On a tracked underwater robot, this piece carries a track's beam out from the side frame, and it is welded between the two. With heights from the ground, the frame's flat outer face spans 140 to 185 mm and the beam's inner face spans 145 to 195 mm, 82 mm further out, both with edges rounded by about 4 mm; wheels leave 50 mm of room along the robot. In the worst case one piece takes 5 kN upward, shock included, on the track's centre line 107 mm from the frame's face, in silty fresh water 30 m deep, and 240 are needed a year.

The load bends the piece most at the frame: 5,000 N × 107 mm = 535 Nm. A 40 × 40 × 2.5 mm square tube with rounded corners has a section modulus of about 4,200 mm³, so it sees 127 MPa, a little over half the yield of S235. A 25 mm tube of the same wall has about 1,420 mm³ and would reach 377 MPa, which is too much.

Forty millimetres is also the height that the two faces share, from 145 to 185, so the tube uses all of it, and the weld fills the small wedges at the rounded edges. It leaves 5 mm of the room free on each side.

Both faces are flat and parallel, so the tube is simply sawn square to 82 mm. It needs no holes or end plates: the welds all round close it against frame and beam, and keep water out of it.

CAD program (CadQuery, mm):

```python
"""Outrigger. It runs along z, from the frame's face at z = 0 out to the beam; its axis lies 165 above the ground."""

import cadquery as cq

BEAM = (50, 50, 3)  # tubes: width, height, wall
CROSS = (40, 40, 2.5)
TUBE_CORNER = 1.5  # outside radius, in walls
FRAME_X = 253  # outer face of the side frames
TRACK_X = 360

w, h, wall = CROSS
length = TRACK_X - BEAM[1] / 2 - FRAME_X

bore = (
    cq.Workplane("XY")
    .box(w - 2 * wall, h - 2 * wall, length, centered=(True, True, False))
    .edges("|Z")
    .fillet((TUBE_CORNER - 1) * wall)
)
result = (
    cq.Workplane("XY")
    .box(w, h, length, centered=(True, True, False))
    .edges("|Z")
    .fillet(TUBE_CORNER * wall)
    .cut(bore)
)
```
